Before each weld, a square bar is swung down onto the pipe to set the torch height, then swung up out of the way. Design the block that carries this bar on the torch head.

The bar is aluminium tube, 25 x 25 and 405 long, with its tip 385 from the pivot. It must slide through for adjustment and lock by a hand lever with an M6 x 12 stud.

The block turns flat against the head on a shoulder screw, which comes through the head and has 11 mm of M6 thread. An arc slot in the head limits the swing to 46 degrees. It needs an 8 mm steel pin standing 5 mm out of our block, 15 from the pivot: 6.1 toward the bar's long end and 13.7 to the side that is on top when the bar is level. Seen with the head behind the block, the long end then points left. Someone may lean on the bar's tip with 20 N. One per machine, 60 a year.

Leaning on the tip puts 20 x 385 / 15 = 510 N on the stop pin, so that pin needs a deep, tight seat. This sets the block's base.

I mill the block from 6061, 42 x 42 and 43 high, with corners rounded to 10 for the hand. The square way for the bar is 25.2, drilled and then broached. It starts 13.4 above the turning face. The 13.4 below it holds the 11 mm of pivot thread without the screw reaching the bar. It also takes the pin's seat, 11 deep, with 2.4 of floor left.

Beside the way, the walls are 8.4 thick. One has the M6 thread for the lever, whose stud presses straight on the bar's side at mid-height. That gives about eight turns of thread, enough for aluminium that is tightened by hand. The wall above the bar is 4.4 and takes about half the stud's push. If a firm hand gives 2,000 N, that is 1,000 N over 4.4 x 42, or 5 MPa. Bending adds up to about 50, and 6061-T6 yields at 240.

The model, in build123d:

```python
"""Bar clamp, standing on its turning face with the pivot at the origin. The bar's long end points to -x; +y is on top when the bar is level on the machine."""

import math
from build123d import *

BAR_W = 25
BAR_ANGLE = 46
BAR_UP = 26
BAR_STOP_R = 15
STOP_PIN = 8
PITCH = {3: 0.5, 4: 0.7, 5: 0.8, 6: 1, 8: 1.25, 10: 1.5, 12: 1.75, 16: 2, 24: 3}
TIGHT = 0.02  # seats that grip a bought ring or pin are so much under size (N7)
UP = (0, 0, 1)
NEAR = (0, -1, 0)
ON_END = (Align.CENTER, Align.CENTER, Align.MIN)
CUT = Mode.SUBTRACT
HOLES = []


def polar(r, angle, *z):
    return (r * math.cos(math.radians(angle)), r * math.sin(math.radians(angle)), *z)


def block(x0, x1, y0, y1, z0, z1, mode=Mode.ADD):
    with Locations((min(x0, x1), min(y0, y1), min(z0, z1))):
        Box(abs(x1 - x0), abs(y1 - y0), abs(z1 - z0), align=Align.MIN, mode=mode)


def barrel(d, length, along, *starts, mode=Mode.ADD):
    with Locations(*[Plane(start, z_dir=along) for start in starts]):
        Cylinder(d / 2, length, align=ON_END, mode=mode)


def hole(kind, d, depth, along, mouths, **more):
    HOLES.extend(dict(kind=kind, d=d, depth=depth, at=tuple(mouth), along=tuple(along), **more) for mouth in mouths)
    barrel(d, depth, along, *mouths, mode=CUT)


def seat(d, depth, along, *mouths):
    """A blind hole with a flat floor, H7."""
    hole("seat", d, depth, along, mouths, through=False)


def tap(m, depth, along, *mouths, through=False, **fine):
    """A metric thread, coarse unless a pitch is given. A blind one is drilled three pitches deeper."""
    hole("tap", m, depth, along, mouths, through=through, **fine)
    if not through:
        barrel(m - PITCH[m], depth + 3 * PITCH[m], along, *mouths, mode=CUT)


BAR_STOP_WAY = 160
BAR_STOP_AT = polar(BAR_STOP_R, BAR_STOP_WAY - BAR_ANGLE)

with BuildPart() as clamp:
    with BuildSketch():
        RectangleRounded(42, 42, 10)
    extrude(amount=43)
    block(-21, 21, -BAR_W / 2 - 0.1, BAR_W / 2 + 0.1, BAR_UP - BAR_W / 2 - 0.1, BAR_UP + BAR_W / 2 + 0.1, CUT)
    tap(6, 14, UP, (0, 0, 0), through=True)
    seat(STOP_PIN - TIGHT, 11, UP, (*BAR_STOP_AT, 0))
    tap(6, 9, NEAR, (0, 21, BAR_UP), through=True)

result = clamp.part
```
